- Closes a small robot that students handle indoors. Must lift straight off.
- Datum: floor under the axle midpoint; x rearward, z up.
- Circuit board, z 7.9 to 9.5: radius 30.65 about x -5.5, flats at y ±25.15, bays to ±29.15 over x ±6.15.
- M2 screws come up through it at (-17.2, -22.2) and (16.6, 16.7).
- Motor bracket reaches y ±28.8 at the axle. Tyres start at y ±32; 7.5 mm hubs pass at z 14.5.
- Three sensors, 7 mm wide, top at z 15, look out at 135, 180 and 225° about x -5.5, their faces at radius 28.
- Radio socket, 2.5 x 10.2 mm, at (-29, -1.3), top at z 34.9, needs bracing. Beside the socket, radio parts start at z 35.9.
- Battery top at z 26.5, centred on (-6, -1.5); a 12 x 16 x 4 mm foam pad, squeezed to 3, holds it down.
- 5 N finger load anywhere on top.
- Must catch the robot before it rears by 10°.
- 100 a year.

A hundred a year suits printing in ABS. With the roof on the bed, everything else grows upward from it without support.

Hub slots are open at the lower rim, so the cover drops over the hubs. The sensor windows are open there too. The wall is 1.2 mm, and 1.6 mm in the band round the board. The bay's outer face at y 31 leaves the tyres 1 mm.

Four ribs and two 6 mm bosses stand on the board and take the finger's load. The bosses hold inserts for the screws. The roof is 1.6 mm, with a rib 3.7 mm deep across it that widens into a 12 x 16 mm land for the battery's pad. An opening with 0.3 mm of play braces the radio socket.

At the rear a lobe of the wall reaches down to z 1.5, about 26 mm behind the axle, and meets the floor at about 3°.

The model, in CadQuery:

```python
"""Cover."""

import math

import cadquery as cq

WHEEL_D = 29
AXLE_Z = WHEEL_D / 2
HUB_D = 7.5
LEAD_IN = 0.4
BODY_R, BODY_X = 32.5, -5.5
FLAT_Y = 27
BAY_Y, BAY_L = 31, 16  # the bays over the gearboxes
CORNER_R, FLAT_BLEND, TOP_ROUND = 1.8, 4, 1.5
SKIRT_Z, TOP_Z = 7.1, 34.8
WALL, UPPER_WALL, BAND_Z, ROOF = 1.6, 1.2, 11, 1.6  # the wall is thicker in a band round the board
WINDOW_W, WINDOW_Z = 8, 16.2
SENSOR_ANGLES = (135, 180, 225)
HUB_SLOT = HUB_D + 1.6
STOP_ANGLES, STOP_W, STOP_DEPTH = (52, 157.5, 202.5, 308), 2, 1.8  # ribs that stand on the board
COVER_BOSSES = [((-17.2, -22.2), 270), ((16.6, 16.7), 37)]  # where a screw comes up through the board, and the way to the wall
COVER_SCREWS = [at for at, _ in COVER_BOSSES]
COVER_BOSS_D, COVER_WEB = 6, 3
TAIL_Z, TAIL_ROOT, TAIL_TIP, TAIL_R = 1.5, 20, 8, 4  # the tail meets the floor when the robot has reared by 3 degrees
SOCKET_PLAY = 0.3  # the roof braces the top of the radio's socket
MOTOR_H = 10
BOARD_T = 1.6
BOARD_TOP = AXLE_Z - MOTOR_H / 2
BOARD_Z = BOARD_TOP - BOARD_T
INSERT_D = 3
INSERT_HOLE_L = 5.5
BRACKET_ROOF = 2
BRACKET_H = MOTOR_H + BRACKET_ROOF
CELL_T = 5
CELL_END = 3
CELL_X = -6
CELL_Y, CELL_Z = -CELL_END / 2, BOARD_TOP + BRACKET_H
CELL_PAD_L, CELL_PAD_W, CELL_PAD_T, CELL_PAD_SQUEEZE = 16, 12, 4, 1  # soft foam under the roof holds it in its tray, and leaves it room to swell
CELL_PAD_Z = CELL_Z + CELL_T - CELL_PAD_SQUEEZE
PITCH = 2.54
HEADER_X = -29
HEADER_YS = [(k - 2) * PITCH for k in range(4)]
HEADER_Y = sum(HEADER_YS) / 4
BASE = (True, True, False)


def body(inset, bottom, top):
    """The body between two heights, inset from the cover's outside: a circle with two flats and a bay on each."""
    radius, flat = BODY_R - inset, FLAT_Y - inset
    chord = math.sqrt(radius**2 - flat**2)
    bays = (
        cq.Workplane("XY", origin=(0, 0, bottom))
        .rect(BAY_L - 2 * inset, 2 * (BAY_Y - inset))
        .extrude(top - bottom)
    )
    return (
        cq.Workplane("XY", origin=(0, 0, bottom))
        .moveTo(BODY_X + chord, -flat)
        .threePointArc((BODY_X + radius, 0), (BODY_X + chord, flat))
        .lineTo(BODY_X - chord, flat)
        .threePointArc((BODY_X - radius, 0), (BODY_X - chord, -flat))
        .close()
        .extrude(top - bottom)
        .union(bays)
        # Ends of the flats
        .edges("|Z")
        .filter(lambda e: abs(e.Center().x) > BAY_L / 2 + 1)
        .fillet(FLAT_BLEND - inset)
        # Inner corners of the bays, then the outer ones
        .edges("|Z")
        .filter(lambda e: abs(e.Center().x) < BAY_L / 2 + 1 and abs(e.Center().y) < flat + 0.1)
        .fillet(CORNER_R + inset)
        .edges("|Z")
        .edges(">Y or <Y")
        .fillet(CORNER_R - inset)
    )


def round_body(angle, radius, z=0.0):
    """A place on a circle about the body's middle, its x pointing outward."""
    return cq.Location((BODY_X, 0, z), (0, 0, 1), angle) * cq.Location((radius, 0, 0))


inner_r, ceiling = BODY_R - WALL, TOP_Z - ROOF
rib_top = ceiling + ROOF / 2  # ribs and bosses are rooted in the roof
cover = (
    body(0, SKIRT_Z, TOP_Z)
    .faces(">Z")
    .edges()
    .fillet(TOP_ROUND)
    .cut(body(WALL, 0, ceiling))
    .cut(body(UPPER_WALL, BAND_Z, ceiling))
)
ledge = cover.faces("|Z").filter(lambda f: abs(f.Center().z - BAND_Z) < 0.01).val()
cover = cover.newObject(ledge.innerWires()[0].Edges()).chamfer(0.3)

# Lead-in for the board
skirt = cover.faces("<Z").val()
cover = cover.newObject(skirt.innerWires()[0].Edges()).chamfer(LEAD_IN)

# Tail: a round-edged lobe of the rear wall
wall = (
    cq.Workplane(cq.Plane((BODY_X, 0, TAIL_Z), (-1, 0, 0), (0, 0, 1)))
    .circle(BODY_R)
    .circle(inner_r)
    .extrude(BOARD_Z - TAIL_Z)
    .faces("<Z")
    .edges()
    .fillet(0.6)
)
lobe = (
    cq.Workplane("YZ")
    .polyline([(-TAIL_ROOT / 2, BOARD_Z), (-TAIL_TIP / 2, TAIL_Z), (TAIL_TIP / 2, TAIL_Z), (TAIL_ROOT / 2, BOARD_Z)])
    .close()
    .extrude(BODY_R)
    .edges("|X")
    .edges("<Z")
    .fillet(TAIL_R)
)
cover = cover.union(wall.intersect(lobe))

# Stop ribs
cover = cover.union(
    cq.Workplane("XY")
    .pushPoints([round_body(a, inner_r - STOP_DEPTH, BOARD_TOP) for a in STOP_ANGLES])
    .box(STOP_DEPTH + WALL / 2, STOP_W, rib_top - BOARD_TOP, centered=(False, True, False))
)

# Screw bosses, webbed to the wall, with holes for the inserts
webs = (
    cq.Workplane("XY")
    .pushPoints([cq.Location((x, y, BOARD_TOP), (0, 0, 1), way) for (x, y), way in COVER_BOSSES])
    .box((COVER_BOSS_D + WALL) / 2, COVER_WEB, rib_top - BOARD_TOP, centered=(False, True, False))
)
bosses = (
    cq.Workplane("XY", origin=(0, 0, BOARD_TOP))
    .pushPoints(COVER_SCREWS)
    .circle(COVER_BOSS_D / 2)
    .extrude(rib_top - BOARD_TOP)
    .union(webs)
)
inserts = (
    cq.Workplane("XY", origin=(0, 0, BOARD_TOP))
    .pushPoints(COVER_SCREWS)
    .circle(INSERT_D / 2)
    .extrude(INSERT_HOLE_L)
)
cover = cover.union(bosses).cut(inserts)

# Land for the cell's pad, on a rib that stiffens the roof
land_z = CELL_PAD_Z + CELL_PAD_T
rib = (
    cq.Workplane("XY", origin=(CELL_X - CELL_PAD_W / 2, 0, land_z))
    .box(UPPER_WALL, 2 * FLAT_Y - UPPER_WALL, rib_top - land_z, centered=(False, True, False))
)
land = (
    cq.Workplane("XY", origin=(CELL_X, CELL_Y, land_z))
    .box(CELL_PAD_W, CELL_PAD_L, rib_top - land_z, centered=BASE)
    .union(rib)
)
cover = cover.union(land)

# Sensor windows
cover = cover.cut(
    cq.Workplane("XY")
    .pushPoints([round_body(a, BODY_R) for a in SENSOR_ANGLES])
    .box(4 * WALL, WINDOW_W, WINDOW_Z, centered=BASE)
)

# Slots for the wheel hubs
cover = cover.cut(
    cq.Workplane("XZ", origin=(0, BAY_Y + 1, 0))
    .slot2D(2 * AXLE_Z + HUB_SLOT, HUB_SLOT, 90)
    .extrude(2 * (BAY_Y + 1))
)

# Opening for the radio's socket, flared on the underside
socket_w, socket_l = PITCH + 2 * SOCKET_PLAY, 4 * PITCH + 2 * SOCKET_PLAY
underside = cq.Workplane("XY", origin=(HEADER_X, HEADER_Y, ceiling))
opening = underside.rect(socket_w, socket_l).extrude(ROOF)
flare = underside.rect(socket_w + 4 * LEAD_IN, socket_l + 4 * LEAD_IN).extrude(2 * LEAD_IN, taper=45)
cover = cover.cut(opening).cut(flare)

result = cover
```
